Where a robot's cable bundle loops across to the elbow, something must hold it steady before it dives into the housing. That is this part.

Datum: the centre of the cable's entry hole, on the housing's outer wall; Y points out of the wall, X away from the elbow axis. A rubber grommet round the hole has a lip of 64 mm diameter, 4 mm high. Two M8 threads in the wall stand at x = 61, z = ±13. The bundle comes in along Y, and its clamp must sit at y = 215 on the side facing the hole. The clamp's strap is 92 mm long across the bundle and 30 mm wide, with M6 holes 74 mm apart; its seat should be 30 to 40 mm from the hole's centre. The moving loop tugs with up to 150 N in any direction. 4,000 a year, in a dusty booth.

An L of 8 mm S235, laser-cut with one bend, carries the clamp on a single upright. Painted steel is enough here.

The upright's near face stands at x = 33.5, just 1.5 mm off the grommet's lip, so the bundle runs almost straight into the hole. It rises to 232 mm, which covers the whole strap. At the top it is 96 mm wide for the 92 mm strap; below, it narrows to 56 mm.

The foot sets the thickness: 150 N × 211 mm is 32 N·m, and beside the two 9 mm screw holes 38 × 8² / 6 = 405 mm³ is left to take it. That gives 78 MPa. The loop tugs to and fro at every move, and beside a hole S235 endures only about 100 MPa of that. A foot of 5 mm sheet, with 38 × 5² / 6 = 158 mm³, would see about 200 MPa: still below the 235 of yield, but twice what it endures, so it would crack in time.

The foot's screw holes begin only 3 mm from the bend, so they are drilled after bending. M8 × 20 screws hold the foot and reach 12 mm into the wall; M6 × 20 screws with lock nuts hold the clamp.

The foot reaches out to x = 72. With a bend radius of 12 mm it is flat from x = 53.5, so the M8 heads, which begin at 54.5, seat fully. Leaning toward the foot's edge, 11 mm beyond the screws, the tug pulls each one with about 1.5 kN, which is little for M8. The lean toward the hole is the worse one, for there the foot tips where its bend begins, 7.5 mm from the screws: 150 N × 215 mm / 7.5 mm is 4.3 kN, or 2.15 kN on each, still little for M8.

CAD program (CadQuery, mm):

```python
"""Elbow bracket."""

import cadquery as cq

CLEARANCE = {6: 6.6, 8: 9}
BRACKET_T, BRACKET_W = 8, (56, 96)
BRACKET_LINE = [(72, 4), (37.5, 4), (37.5, 232)]
BRACKET_SCREWS = [(61, -13), (61, 13)]  # their holes are drilled after bending
CLAMP_SCREWS = [(215, -37), (215, 37)]

narrow, wide = BRACKET_W
top = BRACKET_LINE[-1][1]
end = BRACKET_LINE[0][0]
back = BRACKET_LINE[1][0] - BRACKET_T / 2
front = back + BRACKET_T

# Sheet along a middle line, bent at an inner radius of 1.5 thicknesses.
bracket = (
    cq.Workplane("XY")
    .polyline([(end, 0), (back, 0), (back, top), (front, top), (front, BRACKET_T), (end, BRACKET_T)])
    .close()
    .extrude(wide, both=True)
    .edges("|Z and <X and <Y")
    .fillet(2.5 * BRACKET_T)
    .edges(cq.selectors.NearestToPointSelector((front, BRACKET_T, 0)))
    .fillet(1.5 * BRACKET_T)
)

half = [(-1, narrow / 2), (top - 66, narrow / 2), (top - 40, wide / 2), (top, wide / 2)]
blank = (
    cq.Workplane("YZ")
    .polyline(half + [(y, -z) for y, z in reversed(half)])
    .close()
    .extrude(100, both=True)
    .edges("|X")
    .filter(lambda e: 0 < e.Center().y < top - 1)
    .fillet(10)
    .edges("|X and >Y")
    .fillet(5)
)

result = (
    bracket.intersect(blank)
    .copyWorkplane(cq.Workplane("XZ"))
    .pushPoints(BRACKET_SCREWS)
    .hole(CLEARANCE[8])
    .copyWorkplane(cq.Workplane("YZ", origin=(front, 0, 0)))
    .pushPoints(CLAMP_SCREWS)
    .hole(CLEARANCE[6])
)
```
